One of a pallet truck's two forks; 400 a year, used indoors. Distances run back from the heel plate's front face, heights from the floor with the forks down.

- Enters a pallet opening 227.5 wide and 100 high.
- Root: passes through the 8 mm heel plate and ends at 0, against two 15 mm stiffeners 150 apart.
- Nose: a 5 mm wall from 1,058 to 1,158, 150 wide and 44 deep at its root, 84 wide at the tip.
- Roller arm: on a 20 mm cross pin at 778, height 29, fitted from the side. Its two support blocks measure 140 over their outer faces. Roller tops reach 74.
- Pallet stop: 50 mm square, on top from 8 to 58.
- Tip sensor: under the top at 1,106, on two M5 screws 28 apart, heads flush. Its lead's 8 mm tube runs inside.
- Load: 7.4 kN down at 658; the pin pushes up with 6 kN and pulls back with 30 kN.

Between roller tops at 74 and pallet boards at 100 there is room for a closed top. I place it from 80 to 85: 6 mm over the rollers and 15 under the boards.

The fork is one channel of 5 mm S355, laser-cut and folded twice, 150 wide and 65 deep. The inside is 140, as the blocks need. With all the load at one point, bending is 6 kN × 120 mm + 30 kN × 39 mm = 1.89 kN·m. On 11,100 mm³, plus the direct pull over 1,350 mm², that gives about 190 MPa.

Toward the nose the flanges rise from 65 to 44 deep. The top plate runs on into the nose, so the tip isn't carried by a butt joint alone. Slots 22 wide, open below, let the reamer and the cross pin through both flanges. The sensor's screws are countersunk so that nothing catches a pallet.

The part in CadQuery (millimetres):

```python
"""Fork. x is forward and z is up from the floor; the heel plate's front face, the brief's 0, lies at x = -72."""

import math
import cadquery as cq

SIDES = (-1, 1)
WELD_GAP = 0.1
EDGE_BREAK = 0.3  # on the cut edges of the large sheets that a hand meets
HAND_HOLE = 100  # a round hole this wide lets a hand in, and is broken like a cut-out
FORK_W = 150
FORK_H = 65
FORK_T = 5
FORK_R = 7.5
FORK_TOP = 85
FORK_L = 1150
NOSE_L = 100
NOSE_W = 84
NOSE_ROOT_H = 44
TAPER_L = 100
TIP_SENSOR_X, TIP_SENSOR_PITCH = 52, 28  # from the tip
HEEL_X = -80
HEEL_T = 8
HEEL_FRONT = HEEL_X + HEEL_T
ARM_PIN = (-850, 29)
PIN_D = 20
CLEAR = {3: 3.4, 4: 4.5, 5: 5.5, 6: 6.6, 8: 9, 10: 11, 12: 13.5}
SINK = {4: 9, 5: 11.2}  # ISO 10642 heads


def break_edges(sheet, t, size, welded=lambda e: False):
    """Chamfers outline and cut-outs on both sides of a sheet t thick; small round holes stay square for their fasteners."""
    sides = [face for face in sheet.faces().vals() if 2 * face.Area() > t * sum(e.Length() for e in face.Edges())]
    borders = [e for face in sides for e in face.Edges()]
    edges = [
        e
        for e in borders
        if sum(e.isSame(other) for other in borders) == 1
        and not (e.IsClosed() and e.Length() < math.pi * HAND_HOLE)
        and not welded(e)
    ]
    return sheet.newObject(edges).chamfer(size)


TIP_X = HEEL_X - FORK_L
NOSE_X = TIP_X + NOSE_L
NOSE_TAPER = math.atan2((FORK_W - NOSE_W) / 2, NOSE_L)
TIP_SCREWS = [(TIP_X + TIP_SENSOR_X, s * TIP_SENSOR_PITCH / 2) for s in SIDES]


def nose_y(x, inset):
    return NOSE_W / 2 + (x - TIP_X) * math.tan(NOSE_TAPER) - inset / math.cos(NOSE_TAPER)


low, flat = FORK_TOP - FORK_H, FORK_W / 2 - FORK_T - FORK_R
inset = FORK_T + WELD_GAP


def bar(width, height, r):
    """A bar as long as the channel, standing at its lower edge, with its upper corners rounded."""
    return (
        cq.Workplane("XY", origin=(NOSE_X, 0, low))
        .box(HEEL_FRONT - NOSE_X, width, height, centered=(False, True, False))
        .edges("|X and >Z")
        .fillet(r)
    )


fork = bar(FORK_W, FORK_H, FORK_R + FORK_T).cut(bar(FORK_W - 2 * FORK_T, FORK_H - FORK_T, FORK_R))

# the flanges rise toward the nose
bend_x = NOSE_X + TAPER_L * 0.7
rise = (
    cq.Workplane("XZ")
    .polyline([
        (NOSE_X, FORK_TOP - NOSE_ROOT_H),
        (bend_x, low),
        (NOSE_X + 2 * TAPER_L, low),
        (NOSE_X + 2 * TAPER_L, 0),
        (NOSE_X, 0),
    ])
    .close()
    .extrude(FORK_W, both=True)
    .edges(cq.selectors.NearestToPointSelector((bend_x, 0, low)))
    .fillet(300)
)

# lets the reamer and the pin through
pin_slot = (
    cq.Workplane("XZ")
    .center(ARM_PIN[0], ARM_PIN[1] - FORK_H / 2)
    .slot2D(FORK_H + PIN_D + 2, PIN_D + 2, 90)
    .extrude(FORK_W, both=True)
)
fork = fork.cut(rise).cut(pin_slot)

# the top runs on into the nose
shoulder, end = NOSE_X - (nose_y(NOSE_X, inset) - flat) / math.tan(NOSE_TAPER), TIP_X + inset
half = [(NOSE_X, flat), (shoulder, flat), (end, nose_y(end, inset))]
nose = (
    cq.Workplane("XY", origin=(0, 0, FORK_TOP))
    .polyline(half + [(x, -y) for x, y in half[::-1]])
    .close()
    .extrude(-FORK_T)
    .edges("|Z and <X")
    .fillet(FORK_R)
)

# countersunk holes for ISO 10642 screws
fork = (
    fork.union(nose)
    .faces(">Z")
    .workplane(origin=(0, 0, FORK_TOP))
    .pushPoints(TIP_SCREWS)
    .cskHole(CLEAR[5], SINK[5], 90)
)

result = break_edges(fork, FORK_T, EDGE_BREAK, welded=lambda e: abs(e.Center().x - NOSE_X) < WELD_GAP)
```
